- Purpose: connect the right-hand post's lever of a three-pole outdoor switch to the coupling bar that comes from the middle post.
- Datum: the right lever's pin, 12 mm in diameter, on which this part swings. A spacer ring above it and a washer below leave 3.5 mm along the pin.
- The coupling bar lies flat on top of this part's other end. Two M8 bolts join them, 271 and 296 mm from the pin. The bar has slots there for timing the poles, so this end needs no adjustment of its own.
- When the right pole is frozen, the hand drive pushes or pulls with 820 N. The next pin is 400 mm away, and nothing supports the joined bars in between.
- Yearly need: 1,500.
- Climate: -60 to +40 °C, 10 mm of ice, 25 years.

A flat strip of S235, 326 x 40 x 3 mm, is all that this connection needs. It is laser cut and zinc plated.

Its thickness comes from the push of a frozen pole. Over 400 mm between pins, a 40 x 3 mm section buckles at about 1.17 kN, above the 820 N that can arrive. Sheet of 2.5 mm has only (2.5 / 3)³ = 58% of that stiffness, which would leave no margin. The 3 mm also leaves 0.5 mm of play between ring and washer, so the link swings without binding.

The pin's hole is 12.4 mm, for free running. At the other end are two round 9 mm holes, 25 mm apart. They are round because the slots for timing are in the coupling bar, and there are two so that the joint can't fold sideways. The strip runs 15 mm past the outer hole at each end, which leaves 8.8 mm of metal beyond the pin's hole.

CAD program (CadQuery, mm):

```python
"""Right link."""

import cadquery as cq

CLEAR = {5: 5.5, 6: 6.6, 8: 9, 10: 11, 12: 14}
RUN_PLAY = 0.4
CORNER_R = 1
POLE_PITCH = 400
PIN_D = 12
BAR_W = 40
BAR_T = 3
BAR_END = 15
BAR_BOLTS = 25
BAR_JOINT_X = (-304.5, 116.5)  # from the middle lever's pin


def flat_bar(start, end, width, thickness, holes):
    """A strip along x, with holes (x, diameter) on its middle line."""
    bar = (
        cq.Workplane("XY")
        .box(end - start, width, thickness, centered=(False, True, False))
        .translate((start, 0, 0))
        .edges("|Z")
        .fillet(CORNER_R)
    )
    for x, d in holes:
        bar = bar.cut(cq.Workplane("XY").center(x, 0).circle(d / 2).extrude(thickness))
    return bar


joint = POLE_PITCH - BAR_JOINT_X[1]

holes = [(0, PIN_D + RUN_PLAY), (joint - BAR_BOLTS / 2, CLEAR[8]), (joint + BAR_BOLTS / 2, CLEAR[8])]

result = flat_bar(-BAR_END, joint + BAR_BOLTS / 2 + BAR_END, BAR_W, BAR_T, holes)
```
